On the flat steel roof of a pedestal sit a small circuit board and a battery that keep two encoders alive. They need a cover against spatter, dust and knocks, which one person can take off to change the battery.

Datum is the point on the roof midway between two posts. The posts stand 62 mm to its left and right, are 45 mm high and end in an M5 thread. The board, 44 × 70 mm, is centred 19 mm behind the datum. The battery clip, 33 × 82 mm, is centred 34 mm ahead. A cable grommet with a 20 mm rim lies 58 mm behind. Wires loop up to about 40 mm. A wall rises from the roof 86 mm ahead of the datum. The cover carries no load. We build 60 a year.

What has to be covered fits in a circle: the grommet's rim reaches 68 mm from the datum and the corners of the clip about 65 mm. A round cap of 156 mm, 153 mm inside, clears both, and its edge stays 8 mm from the wall.

A round shape can be spun from a flat blank over a simple former. At 60 a year that is cheaper than a drawing tool, and there is no seam to weld or seal. Aluminium 1050-H14 is soft enough to spin, and a 1.5 mm wall stands a knock. The closed end turns into the side with a 3 mm inside radius, so the metal can flow round the former.

The cap is 46.5 mm high: 45 mm for the posts plus the wall. Its rim therefore meets the roof just as the top meets the posts. Two 5.5 mm holes, 124 mm apart, take the M5 screws.

Whoever changes the battery holds the cap by its rim, and the trimmed edges of a 1.5 mm sheet can cut a hand. Both edges of the rim are therefore broken by 0.4 mm after trimming, before the cap is painted. A flat 0.7 mm wide is left to meet the roof.

CAD program (CadQuery, mm):

```python
"""Battery cap, drawn upside down: zero is the middle of its closed end's outside, and the open rim is at the top.
In place it is turned over, so that this zero lies 46.5 above the datum on the roof."""

import cadquery as cq


def both_sides(places):
    """The places, then their mirror images across the x axis."""
    return [*places, *((x, -y) for x, y in reversed(places) if y)]


EDGE_BREAK = 0.4  # on both edges of the rim, which a hand holds: dressed after trimming, before painting
CLEAR = {3: 3.4, 4: 4.5, 5: 5.5, 6: 6.6, 8: 9, 10: 11, 12: 13.5, 16: 17.5}
CAP_D = 156
CAP_HEIGHT = 46.5
CAP_WALL = 1.5
CAP_RADIUS = 3
CAP_POSTS = both_sides([(0, 62)])


result = (
    cq.Workplane("XY")
    .circle(CAP_D / 2)
    .extrude(CAP_HEIGHT)
    .faces("<Z")
    .edges()
    .fillet(CAP_RADIUS + CAP_WALL)
    .faces(">Z")
    .shell(-CAP_WALL)
    .faces(">Z")
    .edges()
    .chamfer(EDGE_BREAK)
    .faces("<Z")
    .workplane(origin=(0, 0, 0))
    .pushPoints(CAP_POSTS)
    .hole(CLEAR[5])
)
```
